- Closes the side of a camera fork arm; one shape must serve both arms.
- Datum: the fork's turning axis, y pointing back. The arm's side face lies at x = 36, under a gasket compressed to 0.4 mm.
- Arm outline (y, z): (-12.4, ±25), (-54, ±25), (-126, ±19), (-137, ±8). The fork is 90 mm round.
- M2 threads at (-26, ±18.5), (-52, ±18.5), (-78, ±18.5), (-104, ±17.5), (-130, 0).
- One arm carries gears up to 27.2 mm across, from y = -110 to -39.2, standing 4.3 mm off the face.
- A 4 mm lug on the gear at y = -110, 7 mm off centre, stands 6.2 mm off the face. It points back when the camera looks ahead, and must stop at 135° each way under 0.8 N m.
- The other arm carries wires along z = 0, up to 6.5 mm off the face. They enter the arm by a 6.5 mm hole at (-41.2, 11). An angle sensor, 3 mm high, covers y = -114 to -104, z = 8.7 to 13.7.
- 10 m of water; 300 a year.

The cheek continues the fork's 90 mm round, so it is 8.6 mm thick in the middle and thins to 1 mm at the flats. It is milled from 6061-T6: pocketed from inside, then turned over and ball-milled.

A 29 mm wide pocket gives the gears 0.9 mm all round and 0.3 mm above. Its floor still has 2 mm of metal at the pocket's edge. A 10 mm channel along the middle goes 2.4 mm deeper. It takes the wires on the other arm, where the pocket also takes in the wire hole and clears the angle sensor's corner by 0.2 mm, so one part fits both sides.

The tilt stop is a curved groove, 4.8 mm wide, at 7 mm radius. Its ends allow for the 0.4 mm of side room, so the lug lands at 135°. The stop force is 0.8 / 0.007 = 114 N, about 18 MPa on the lug's contact. The wall over the groove is 1.4 mm. The thinnest place under water pressure is 0.9 mm, between the pocket and the sunk screw heads at y = -104.

Nine screws clamp the gasket's land, their heads sunk to 2.5 mm above the joint face.

The part in build123d (millimetres):

```python
"""Fork cheek."""

from math import degrees
from build123d import *

CLEARANCE = {2: 2.4, 2.5: 2.9, 3: 3.4, 4: 4.5, 5: 5.5, 6: 6.6}
COUNTERBORE = {2: 4.2, 2.5: 4.9, 3: 6, 4: 8}
FORK_D = 90
FORK_FLAT = 25
FORK_SPLIT = 36
FORK_BACK, FORK_SEAM, FORK_CROTCH, FORK_KNEE, FORK_TIP = -2, -12, -54, -126, -137
TILT_Y = -110
TILT_RANGE = 135
TILT_STOP_R, TILT_STOP_D = 7, 4
FINE_MODULE = 0.8
PINION_TEETH = 17
TILT_TEETH = 32
TILT_IDLERS = [TILT_Y + k * FINE_MODULE * TILT_TEETH for k in (1, 2)]
TILT_MOTOR_Y = TILT_IDLERS[1] + FINE_MODULE * (PINION_TEETH + TILT_TEETH) / 2
CHEEK_SCREWS = [(y, s * z) for y, z in ((-26, 18.5), (-52, 18.5), (-78, 18.5), (-104, 17.5)) for s in (-1, 1)] + [(-130, 0)]
GASKET = 0.4
X, Y, Z = Vector(1, 0, 0), Vector(0, 1, 0), Vector(0, 0, 1)
BELOW = (Align.CENTER, Align.CENTER, Align.MAX)
ABOVE = (Align.CENTER, Align.CENTER, Align.MIN)
CUT = Mode.SUBTRACT


def at(point, out=Z, x=None):
    """A place on a face: its z points out of the metal."""
    return Location(Plane(point, x_dir=x or (Y if abs(out.X) > 0.9 else X), z_dir=out))


def drilled(places, d, depth):
    with Locations(*places):
        Cylinder(d / 2, depth, align=BELOW, mode=CUT)


def counterbored(places, d, head, depth):
    drilled(places, CLEARANCE[d], depth)
    drilled(places, COUNTERBORE[d], head)


def block(x, y, z, mode=Mode.ADD):
    with Locations((sum(x) / 2, sum(y) / 2, sum(z) / 2)):
        Box(*(abs(b - a) for a, b in (x, y, z)), mode=mode)


def fork_blank(y0, y1):
    """The fork's round bar with its two flats, tapering along the arms."""
    with BuildSketch(Plane.YZ) as side:
        half = [(FORK_BACK, FORK_FLAT), (FORK_CROTCH, FORK_FLAT), (FORK_KNEE, 19), (FORK_TIP, 8)]
        Polygon(*half, *[(y, -z) for y, z in reversed(half)], align=None)
    extrude(side.sketch, FORK_D, both=True)
    with Locations(at((0, y0, 0), Y, Z)):
        Cylinder(FORK_D / 2, y1 - y0, align=ABOVE, mode=Mode.INTERSECT)


def tilt_gear_space(half=14.5):
    with BuildSketch(Plane.YZ) as space:
        with Locations(((TILT_Y + TILT_MOTOR_Y) / 2, 0)):
            SlotCenterToCenter(TILT_MOTOR_Y - TILT_Y, 2 * half)
    return space.sketch


face, room = FORK_SPLIT + GASKET, 0.4
swing = TILT_RANGE - degrees(room / TILT_STOP_R)
with BuildPart() as part:
    fork_blank(FORK_TIP, FORK_SEAM - GASKET)
    block((face, FORK_D), (FORK_TIP, 0), (-FORK_D, FORK_D), Mode.INTERSECT)
    extrude(tilt_gear_space(), face + 4.2, mode=CUT)
    extrude(tilt_gear_space(5), face + 6.6, mode=CUT)
    with BuildSketch(Plane.YZ):  # the ends of this groove stop the tilt
        with Locations((TILT_Y, 0)):
            SlotArc(Edge.make_circle(TILT_STOP_R, start_angle=-swing, end_angle=swing), TILT_STOP_D + 2 * room)
    extrude(amount=face + 6.2, mode=CUT)
    counterbored([at((face + 10, y, z), X) for y, z in CHEEK_SCREWS], 2, 7.5, 10)

result = part.part
```
